A chain drives a 20 mm axle from above, and this guard shuts the lower end in. It is fitted after them, from below. Positions are from the axle's centre and the chain's middle plane. The chain sweeps a 31.5 mm radius, and the sprocket's hub reaches 22 mm inboard; a bearing's ring ends 20 mm outboard. A sheet cover lies overhead, its underside 30.5 mm up. Its front flange, inner face 63 mm ahead, reaches down to 4.5 mm above the axle. Its rear flange, inner face 73 mm behind, has two holes for M5 screws put in from outside, 4.5 mm below the axle, one 0.6 mm outboard of the chain's plane and one 55.4 mm inboard. Nothing may hang lower than 42 mm below the axle. Yearly need: 400.

The guard has to rise past a fixed axle, so it is a tray with a slot in each long side, open at the top. The slots are 26 mm wide and leave 3 mm beside and below the shaft. Above it they stay open for about 20 mm, up to the cover, so on the inboard side a finger could still get in from beneath, and the chain runs only 66 mm behind that opening, within its reach. The tray cannot shut it and still pass the axle, so the cover's designer is asked for a 2 mm tab, 40 mm wide and centred over the shaft, welded to the cover's underside 3 mm inboard of the tray and reaching 17.5 mm down, to 3 mm above the shaft. It overlaps the slot by 7 mm on each side, and the widest gaps left, in the corners beside the shaft, are about 7 mm, too small for a finger. The tray rises past the tab in one piece, but only the two together guard the chain on that side. The cover has no such tab yet, so as drawn the chain is not guarded there, and the cover must get it before the tray is made.

One blank of 2 mm S235 is laser-cut and its four sides folded up. The tray is 90 mm wide, set mostly inboard because the bearing leaves only 20 mm outboard; that wall clears the ring by under 3 mm. The floor's underside is 38.5 mm below the axle, within the limit, and its top clears the chain by 5 mm.

The long sides are 65 mm high and stop 4 mm under the cover. The end walls are 45 mm high, so the front one just overlaps the cover's front flange and leaves only a 4 mm gap there. The rear end wall lies flat on the rear flange and has two holes for M5 clinch nuts, since a fitter cannot hold loose nuts inside the tray.

The part in CadQuery (millimetres):

```python
"""Sprocket guard. A tray that shuts the chain in from below; its underside is at z = 0, its screwed end at y = 0."""

import cadquery as cq

CLINCH = {4: 5.4, 5: 6.4, 6: 8.7}
FRAME_W = 880
COVER_W = 140
COVER_T = 2
COVER_Y = FRAME_W / 2
WHEEL_D = 125
AXLE_Y = 505
AXLE_Z = WHEEL_D / 2
AXLE_SLOT = 24
SHIELD_Z = 24
SHIELD_W = 90
SHIELD_L = 132
SHIELD_H = 65
SHIELD_END = 45
SHIELD_BACK = COVER_Y + COVER_W - COVER_T
SHIELD_SCREWS = [(s * 28, 34) for s in (-1, 1)]


def folded(plane, width, height, length, t, r):
    """Strip folded into a U, centred on the tray. Width and height are outside sizes, r is the inside radius."""
    w, outer = width / 2, r + t
    return (
        cq.Workplane(plane, origin=(0, -SHIELD_L / 2, 0))
        .moveTo(-w, height)
        .lineTo(-w, outer)
        .tangentArcPoint((outer, -outer))
        .lineTo(w - outer, 0)
        .tangentArcPoint((outer, outer))
        .lineTo(w, height)
        .lineTo(w - t, height)
        .lineTo(w - t, outer)
        .tangentArcPoint((-r, -r))
        .lineTo(outer - w, t)
        .tangentArcPoint((-r, r))
        .lineTo(t - w, height)
        .close()
        .extrude(length / 2, both=True)
    )


half, reach = SHIELD_W / 2, 2 * COVER_T
sides = folded("XZ", SHIELD_W, SHIELD_H, SHIELD_L - 2 * reach, COVER_T, COVER_T)
ends = folded("YZ", SHIELD_L, SHIELD_END, SHIELD_W - 2 * reach, COVER_T, COVER_T)

axle_slot = (
    cq.Workplane("YZ", origin=(0, AXLE_Y - SHIELD_BACK, SHIELD_H))
    .slot2D(2 * (SHIELD_Z + SHIELD_H - AXLE_Z) + AXLE_SLOT + 2, AXLE_SLOT + 2, 90)
    .extrude(half, both=True)
)
screw_holes = cq.Workplane("XZ").pushPoints(SHIELD_SCREWS).circle(CLINCH[5] / 2).extrude(COVER_T)

result = sides.union(ends).cut(axle_slot).cut(screw_holes)
```
